A welded bellows seals the moving stem of our vacuum valve, and its fixed end needs a foot that can be unbolted for service. Heights are above the bonnet's outer face.

The bonnet has a 28 mm hole for the 20 mm stem. Round it an O-ring of 2.5 mm cord lies in a groove 3.4 mm wide and 1.9 mm deep, on a mean diameter of 41.5 mm. The actuator housing, screwed down on the bonnet, has a recess 52.2 mm across and 4 mm deep, and above it a 47.5 mm bore; its step is there to clamp this part. The bellows starts at height 6. It is 46 mm outside and 26 mm inside, made of diaphragms 0.13 mm thick, and must be joined leak-tight.

Vacuum inside, air outside. Leakage of the whole valve stays under 2e-9 mbar l/s. 300 a year.

Two joints meet here: one must be permanent and tight, the other must come apart. A turned ring of 316L, which welds cleanly to the bellows, does both.

The flange is 52 mm across and 4.1 mm thick. It covers the O-ring groove, which ends at 44.9 mm. The cord is squeezed 24% with the faces in contact. The housing's step holds them so. A flange of 4 mm, the same as the recess, wouldn't surely be clamped: a recess 0.1 mm too deep would let the cord lift the ring by as much, which leaves 20%. The extra 0.1 mm prevents that. The flange's thickness is held within 0.03 mm either way, and the housing's designer is asked to hold the recess's depth of 4 mm as closely. The housing then bears on the ring, and its foot stands 0.04 to 0.16 mm off the bonnet. No screws pass through the part, so there are none to seal.

A diaphragm of 0.13 mm would burn away before a thick ring melted. The top therefore ends in a lip 0.4 mm thick and 46 mm across, level with the bellows' edge. Under it the ring is cut back to 42 mm, so little heat drains from the weld. The lip passes inside the housing's 47.5 mm bore. The part's own 26 mm bore matches the bellows and leaves 3 mm round the stem.

The part in FreeCAD (millimetres):

```python
"""Bellows base."""

import FreeCAD as App
import Part
from FreeCAD import Vector

BASE_D = 52
BASE_T = 4.1  # within 0.03 either way; stands proud of the housing's 4 mm recess, to be clamped
LIP = 1.9  # brings the top to height 6
BELLOWS_D = 46
BELLOWS_BORE = 26
LIP_ROOT = BELLOWS_D - 4
LIP_T = 0.4

base = Part.makeCylinder(BASE_D / 2, BASE_T)
root = Part.makeCylinder(LIP_ROOT / 2, BASE_T + LIP)
lip = Part.makeCylinder(BELLOWS_D / 2, LIP_T, Vector(0, 0, BASE_T + LIP - LIP_T))
bore = Part.makeCylinder(BELLOWS_BORE / 2, BASE_T + LIP + 2, Vector(0, 0, -1))

result = base.multiFuse([root, lip]).cut(bore).removeSplitter()
Part.show(result)
```
